The nose of a small two-wheel-drive cat toy rests on one free-running support that can't swivel.

1. It turns on a fixed steel pin, 1.5 mm in diameter, whose axis is 5.5 mm above the floor.
2. The cheeks on either side are 4.5 mm apart at the pin. The well around it has a radius of 6 mm from the pin's axis.
3. Top speed is 0.92 m/s. When the toy spins on the spot, the support is dragged sideways over the floor, and must slide without digging in.
4. It carries 0.24 N in normal running, and 16 N when a paw presses on the nose.
5. Hair and dust get in; nobody will oil it.
6. Yearly need: 200,000.

The pin's height sets the diameter at 11 mm, which leaves 0.5 mm to the well. At 0.92 m/s that means about 1,600 rpm on a dry pin, so I choose acetal: it runs on steel without oil and slides easily on floors.

The width is 4.2 mm, about 0.15 mm free on each side. Both edges are rounded by 1.95 mm, so almost the whole rim is a curve. Dragged sideways, it rides over joints and carpet loops instead of catching an edge.

The bore is 1.7 mm, loose enough to keep turning with some dust in it. Under a paw's 16 N it sees 16 / (1.5 × 4.2) = 2.5 MPa, which is little for acetal.

Injection moulding suits the shape, parted at the crown. Ring-shaped recesses 1.2 mm deep on both faces thin the middle to a 1.8 mm web, which limits sink, while the hub keeps its full length on the pin.

CAD program (CadQuery, mm):

```python
"""Roller, drawn lying on its side: z runs along the pin's axis, and the origin is at the roller's centre, 5.5 mm above the floor in the toy."""

import cadquery as cq

ROLLER_R = 5.5
ROLLER_W = 4.2
ROLLER_PIN_D = 1.5


def make_roller():
    top = ROLLER_W / 2
    core = (
        cq.Workplane("XZ")
        .polyline([(1.75, top - 1.2), (2.8, top - 1.2), (3, top), (1.75, top)])
        .close()
        .revolve(360, (0, 0), (0, 1))
    )
    return (
        cq.Workplane("XY")
        .cylinder(ROLLER_W, ROLLER_R)
        .edges("%CIRCLE")
        .fillet(ROLLER_W / 2 - 0.15)
        .faces(">Z")
        .workplane()
        .hole(ROLLER_PIN_D + 0.2)
        .cut(core)  # cored
        .cut(core.mirror("XY"))
    )


result = make_roller()
```
